This part holds a display and a camera behind a glass face that leans back 5.5 degrees, and an upright main board behind them. With the window's centre on the glass as datum, the display (94.6 x 60.9 x 2.5 mm, centred 3 mm to the right) has its back 6.1 mm deep, square to the glass, and is stuck on with 0.2 mm tape, with foam squeezed to 2 mm between its front edge and the glass; the camera, 8.5 mm square, sits 36 mm higher with its back 8.3 mm deep; the case offers four 4.4 mm bosses for 2 mm screws at ±55.5, ±20 mm, ending 12 mm behind, and is clear to 60 mm either side; the board, 80 x 55 mm, has its front face 17 mm behind and holes at ±36, ±23.5 mm. Flat cables leave the display's right edge and the camera's top, a fall on the face loads it with about 320 N, and the yearly need is 10,000.

Two planes at 5.5 degrees to each other have to meet in one part, and injection moulded ABS gives that without spacers. The mould parts on the display's seat, and all walls run along the horizontal draw, so it needs no slide.

- **Display:** the seat is 95 x 61.5 mm, with 0.2 mm of play at the sides, in a rim 2.4 mm high. The tray is 1.8 mm thick. Gaps in the rim and in the camera's pocket let the flat cables out.
- **Camera:** a deeper pocket behind the tray sets its back at 8.3 mm.
- **Board:** four posts make up the lean. The upper two stand about 6.6 mm behind the tray, the lower two about 11 mm.
- **Case:** sockets of 4.7 mm slip over the 4.4 mm bosses and locate the carrier before the screws go in. In a fall their 1.8 mm floors press on the boss tips, so the screws carry little.
- **Stiffness:** ribs 1.2 mm thick join the posts and run out to the sockets. They can't carry a fall on the face alone: 320 N spread over the 111 mm between the sockets gives 320 x 111 / 8 = 4,440 N mm, and over 150 MPa in ABS that yields near 40. The foam in front of the display has to stop it: it lets the tray bend by 2 mm at most, which is about 14 MPa.

The part in FreeCAD (millimetres):

```python
"""Carrier. x runs to the right, y to the rear and z up; the window's centre on the glass lies at (0, -15, 69.5)."""

import math
import FreeCAD as App
import Part
from FreeCAD import Vector


def tan(degrees):
    return math.tan(math.radians(degrees))


BODY_H = 122
FOOT_H = 3
MID = FOOT_H + BODY_H / 2
DRAFT, RIB_DRAFT = 1, 0.5
FACE_Y, FACE_Z, FACE_LEAN = -15, MID + 5.5, 5.5
COVER_T = 1.1
CAMERA_V = 36
TAPE_T = 0.5
LEDGE = COVER_T + TAPE_T
FOAM_FITTED = 2
LCD_W, LCD_H, LCD_T, LCD_U = 94.6, 60.9, 2.5, 3  # 4-inch panel with its driver at +x
LCD_FRONT = LEDGE + FOAM_FITTED
LCD_BACK = LCD_FRONT + LCD_T
LCD_TAPE_T = 0.2
TRAY = LCD_BACK + LCD_TAPE_T
CAMERA_W = 8.5
CAMERA_BACK = 8.3
SCREW_D = 2
PILOT, CLEAR, BOSS, SPIGOT = 1.65, 2.3, 4.4, 4.7
TRAY_T, TRAY_RIM, TRAY_RIM_H, TRAY_PLAY = 1.8, 1.4, 2.4, 0.2
EAR_X, EAR_Z, EAR_Y, EAR_T, EAR_D = 55.5, 20, -3, 1.8, 7.2
EARS = [(i * EAR_X, FACE_Z + j * EAR_Z) for j in (1, -1) for i in (1, -1)]
MAIN_Y = 2
MAIN_HOLES = [(i * 36, j * 23.5) for j in (1, -1) for i in (1, -1)]


def leaning(y, z, lean):
    """A plane that looks forward and leans back."""
    return App.Placement(Vector(0, y, z), App.Rotation(Vector(1, 0, 0), 90 - lean))


def rearward(shape, x, y, z):
    """The shape at that point, with its z axis turned to the rear."""
    place = App.Placement(Vector(x, y, z), App.Rotation(Vector(1, 0, 0), -90))
    return shape.transformed(place.toMatrix())


FACE = leaning(FACE_Y, FACE_Z, FACE_LEAN)


def tray_block(u, v, w, h, r, deep, length, slope=2):
    """A block that stands on the leaning face at that depth, but is drawn along y."""
    foot = (FACE * App.Placement(Vector(u, v, -deep), App.Rotation())).toMatrix()
    less = abs(length) * tan(slope)
    start = rounded(w, h, r).transformed(foot)
    end = rounded(w - 2 * less, h - 2 * less, r - less).transformed(foot)
    return Part.makeLoft([start, end.translated(Vector(0, length, 0))], True, True)


def rounded(w, h, r):
    x, y = w / 2, h / 2
    a, b = x - r, y - r
    q = r * math.sqrt(0.5)
    outline = [
        Part.LineSegment(Vector(-a, -y, 0), Vector(a, -y, 0)),
        Part.Arc(Vector(a, -y, 0), Vector(a + q, -b - q, 0), Vector(x, -b, 0)),
        Part.LineSegment(Vector(x, -b, 0), Vector(x, b, 0)),
        Part.Arc(Vector(x, b, 0), Vector(a + q, b + q, 0), Vector(a, y, 0)),
        Part.LineSegment(Vector(a, y, 0), Vector(-a, y, 0)),
        Part.Arc(Vector(-a, y, 0), Vector(-a - q, b + q, 0), Vector(-x, b, 0)),
        Part.LineSegment(Vector(-x, b, 0), Vector(-x, -b, 0)),
        Part.Arc(Vector(-x, -b, 0), Vector(-a - q, -b - q, 0), Vector(-a, -y, 0)),
    ]
    return Part.Wire([piece.toShape() for piece in outline])


def post(d, length, slope=RIB_DRAFT):
    """A boss or pin, d across at its tip on z = 0, that widens down to its root."""
    return Part.makeCone(d / 2 + length * tan(slope), d / 2, length, Vector(0, 0, -length))


def pilot(deep, d=PILOT, screw=SCREW_D):
    """The drafted hole of a boss, down from z = 0, with its lead-in."""
    hole = Part.makeCone(d / 2 - deep * tan(RIB_DRAFT), d / 2, deep, Vector(0, 0, -deep))
    lead_in = Part.makeCone(d / 2 - 0.1, screw / 2 + 0.1, 0.2 * screw, Vector(0, 0, -0.2 * screw))
    return hole.fuse(lead_in)


def camera_pocket():
    pocket = tray_block(0, CAMERA_V + 0.1, CAMERA_W + 0.2, CAMERA_W + 0.5, 0.2, CAMERA_BACK, -5, -DRAFT)
    return pocket.fuse(tray_block(0, CAMERA_V + CAMERA_W / 2 + 1, 6.6, 4, 0.2, CAMERA_BACK, -5, -DRAFT))


def make_carrier():
    w, h = LCD_W + 2 * TRAY_PLAY, LCD_H + 3 * TRAY_PLAY
    frame_w, frame_h = (2 * size for size in MAIN_HOLES[0])

    # posts, cut off at the front of the tray
    posts = [rearward(post(BOSS, 16, DRAFT), x, MAIN_Y, FACE_Z + z) for x, z in MAIN_HOLES]
    posts += [rearward(post(EAR_D, 14, DRAFT), x, EAR_Y + EAR_T, z) for x, z in EARS]
    front = Part.makeBox(200, 200, 50, Vector(-100, -100, -TRAY)).transformed(FACE.toMatrix())
    back = [boss.cut(front) for boss in posts]

    # ribs and ears
    for i in (1, -1):
        back.append(tray_block(0, i * frame_h / 2 - 0.4, frame_w, 1.2, 0.3, TRAY + 1, 4, DRAFT))
        back.append(tray_block(i * frame_w / 2, -0.4, 1.2, frame_h, 0.3, TRAY + 1, 4, DRAFT))
        for j in (1, -1):
            back.append(tray_block(i * (EAR_X + frame_w / 2) / 2, j * EAR_Z - 0.4, EAR_X - frame_w / 2, 1.2, 0.3, TRAY + 1, 4, DRAFT))
            back.append(tray_block(i * (EAR_X - 5), j * EAR_Z - 0.5, 10, 6, 0.3, TRAY, TRAY_T))

    rim = tray_block(LCD_U, 0.1, w + 2 * TRAY_RIM, h + 2 * TRAY_RIM, 1.7, TRAY, -TRAY_RIM_H)
    rim = rim.fuse(tray_block(0, CAMERA_V, CAMERA_W + 3.4, CAMERA_W + 3.4, 1.7, TRAY, -1.2))
    rim = rim.cut(tray_block(LCD_U, 0.1, w, h, 0.3, TRAY, -TRAY_RIM_H - 1, -2))
    rim = rim.cut(tray_block(LCD_U + w / 2, 0, 8, 11, 0.3, TRAY, -TRAY_RIM_H - 1, -2))
    rim = rim.cut(tray_block(0, h / 2, CAMERA_W + 1, 5, 0.3, TRAY, -TRAY_RIM_H - 1, -2))

    carrier = tray_block(LCD_U, 0.1, w + 2 * TRAY_RIM, h + 2 * TRAY_RIM, 1.7, TRAY, TRAY_T)
    camera = tray_block(0, CAMERA_V, CAMERA_W + 3.4, CAMERA_W + 3.4, 1.7, TRAY, CAMERA_BACK - TRAY + 1.4)
    carrier = carrier.multiFuse([camera, rim] + back).removeSplitter()

    carrier = carrier.cut(camera_pocket())
    for i in (1, -1):
        carrier = carrier.cut(tray_block(i * 17, 0, 22, 30, 4, TRAY - 0.5, 3, -2))
    for x, z in MAIN_HOLES:
        carrier = carrier.cut(rearward(pilot(7.3 if z > 0 else 11.6), x, MAIN_Y, FACE_Z + z))
    for x, z in EARS:
        carrier = carrier.cut(rearward(post(SPIGOT, 12, DRAFT), x, EAR_Y, z))
        carrier = carrier.cut(rearward(Part.makeCylinder(CLEAR / 2, EAR_T), x, EAR_Y, z))
    return carrier.removeSplitter()


result = make_carrier()
Part.show(result)
```
